We need a mount for the control console of a band saw, which hangs on the front of the machine's base. Each saw has two, upright, with their centre lines 240 mm apart.

Heights are from the workshop floor. The wall behind is 5 mm steel and runs from 60 to 562 mm. It is the wall of the oil tank, so nothing may pierce it. The console's flat back stands 8 mm in front of it and runs from 62 to 719 mm. Two M8 studs stand on the front of each mount, on its centre line, at 202 and 450 mm, and pass through the console's back.

The console weighs about 32 kg by estimate, with its centre some 72 mm in front of its back. Coolant splashes reach this area. Quantity: 800 a year.

The console must hang 8 mm off a tank wall that can't be drilled. A flat bar welded to the wall does this and gives the studs their own metal to stand on.

- **Material:** S235 plate, 8 mm thick to fill the gap exactly, laser-cut, then welded and painted with the base.
- **Width 40 mm:** this leaves 16 mm on each side of an M8 stud, so the beads along the bar's edges stay away from it.
- **Length 380 mm, from 100 to 480 mm:** the console's weight pulls at the upper studs and presses its back against the bars lower down. From the upper stud to the bar's lower end is 350 mm, so the pull is 32 x 9.81 x 72 / 350 = 65 N for both bars together. Ending at the lower stud would shorten that lever to 248 mm.
- **Plain faces:** the bar has no holes, so the tank stays closed.

CAD program (CadQuery, mm):

```python
"""Console bar."""

import cadquery as cq

BASE_Y = (-162, 488)
CONSOLE_Y = (-340, -170)
CONSOLE_Z = (62, 719)
CONSOLE_BOLT_Z = (202, 450)


def about(middle, size):
    return middle - size / 2, middle + size / 2


def block(x, y, z):
    return cq.Workplane("XY").box(
        abs(x[1] - x[0]), abs(y[1] - y[0]), abs(z[1] - z[0])
    ).translate((sum(x) / 2, sum(y) / 2, sum(z) / 2))


result = block(about(0, 40), (CONSOLE_Y[1], BASE_Y[0]), (CONSOLE_Z[0] + 38, CONSOLE_BOLT_Z[1] + 30))
```
